Each of a robot's two pointing arms stands on a small frame on a flat lid, and this is the frame's lowest part; two a year. From its centre, four hexagonal posts, 5.5 mm across flats with M3 threads, rise at (±42, ±42) mm, and the screws that hold them come up through the lid. A circuit board of 61 x 61 mm sits above it on standoffs at (±26, ±26), whose M3 studs are 4.5 mm long and must not reach the lid. The second frame is centred 176 mm away along +x, turned half round, and the customer wants the two to read as one mount. The arm and frame weigh 0.5 kg and tilt the mount with up to 0.35 N m, indoors.

The load is small: 0.35 N m over posts 84 mm apart is 4.2 N for each pair. A flat plate of black ABS, 5 mm thick, carries that, insulates the circuit board above it and needs no paint. CNC routing follows curves at no extra cost, so the shape can follow the look. A laser would melt the edges of ABS this thick and give off poisonous fumes, hydrogen cyanide among them.

Lobes of 13 mm radius surround the posts, and the sides between them curve inward. Two curved feet, 22 mm wide, sweep from the lobes on the +x side and end at x = 87.7 mm. The other frame's feet end the same distance from the middle, so the two plates close into a ring with a gap of 0.6 mm.

The posts' screws pass through 3.4 mm holes and clamp lid, plate and post together. The standoffs need threads of their own, so 4 mm holes take melted-in brass inserts, which end within the plate. The router drills both sets of holes in the same clamping as the outline, so no jig is needed. There is a 30 mm opening in the centre.

The part in CadQuery (millimetres):

```python
"""Stand base. Its two curved feet reach toward +x and meet those of the other stand."""

import math
import cadquery as cq

CLEAR = {2: 2.4, 3: 3.4, 4: 4.5, 5: 5.5, 6: 6.6}
ARM_X = 88
STAND_T = 5
STAND_SQUARE = 42
STAND_LOBE = 13
STAND_POSTS = [(x, y) for x in (-STAND_SQUARE, STAND_SQUARE) for y in (-STAND_SQUARE, STAND_SQUARE)]
STAND_FOOT_W, STAND_FOOT_Y = 22, 84
STAND_INSERT = (3, 4, 4)
ARM_BOARD = ((61, 61), (52, 52), (0, 0))


def polar(radius, degrees):
    return cq.Vector(radius * math.cos(math.radians(degrees)), radius * math.sin(math.radians(degrees)))


def turned(p, degrees):
    c, s = math.cos(math.radians(degrees)), math.sin(math.radians(degrees))
    return (p.x * c - p.y * s, p.x * s + p.y * c)


def board_holes(board):
    return [(sx * board[1][0] / 2, sy * board[1][1] / 2) for sx in (-1, 1) for sy in (-1, 1)]


def stand_outline(lobe, waist):
    """Four lobes round the posts, joined by hollow sides."""
    corner = cq.Vector(STAND_SQUARE, STAND_SQUARE)
    sweep = 2 * math.degrees(math.atan((STAND_SQUARE + lobe - waist) / STAND_SQUARE))
    start, end = corner + polar(lobe, -sweep), corner + polar(lobe, 90 + sweep)
    outline = cq.Workplane("XY").moveTo(start.x, start.y)
    for turn in (0, 90, 180, 270):
        outline = outline.threePointArc(turned(corner + polar(lobe, 45), turn), turned(end, turn))
        outline = outline.threePointArc(
            turned(cq.Vector(0, waist), turn), turned(cq.Vector(-end.x, end.y), turn)
        )
    return outline.close()


def stand_foot():
    """A curved foot from the post at +x +y, ending square to x."""
    dx, dy = ARM_X - STAND_SQUARE, STAND_FOOT_Y - STAND_SQUARE
    radius = (dx**2 + dy**2) / (2 * dy)
    centre = cq.Vector(ARM_X, STAND_FOOT_Y - radius)
    root = math.degrees(math.atan2(STAND_SQUARE - centre.y, -dx))
    middle = (90 + root) / 2
    outer, inner = radius + STAND_FOOT_W / 2, radius - STAND_FOOT_W / 2
    tip = centre + polar(outer, 90)
    foot = (
        cq.Workplane("XY")
        .moveTo(tip.x, tip.y)
        .threePointArc(centre + polar(outer, middle), centre + polar(outer, root))
        .lineTo(*(centre + polar(inner, root)).toTuple()[:2])
        .threePointArc(centre + polar(inner, middle), centre + polar(inner, 90))
        .close()
        .extrude(STAND_T)
    )
    trim = (
        cq.Workplane("XY")
        .box(ARM_X, 3 * STAND_FOOT_Y, 3 * STAND_T, centered=(False, True, True))
        .translate((ARM_X - 0.3, 0, 0))
    )
    return foot.cut(trim)


foot = stand_foot()

base = (
    stand_outline(STAND_LOBE, 46)
    .extrude(STAND_T)
    .union(foot)
    .union(foot.mirror("XZ"))
)
base = base.cut(cq.Workplane("XY").circle(15).extrude(STAND_T))
base = base.cut(cq.Workplane("XY").pushPoints(STAND_POSTS).circle(CLEAR[3] / 2).extrude(STAND_T))
base = base.cut(
    cq.Workplane("XY").pushPoints(board_holes(ARM_BOARD)).circle(STAND_INSERT[1] / 2).extrude(STAND_T)
)

result = base
```
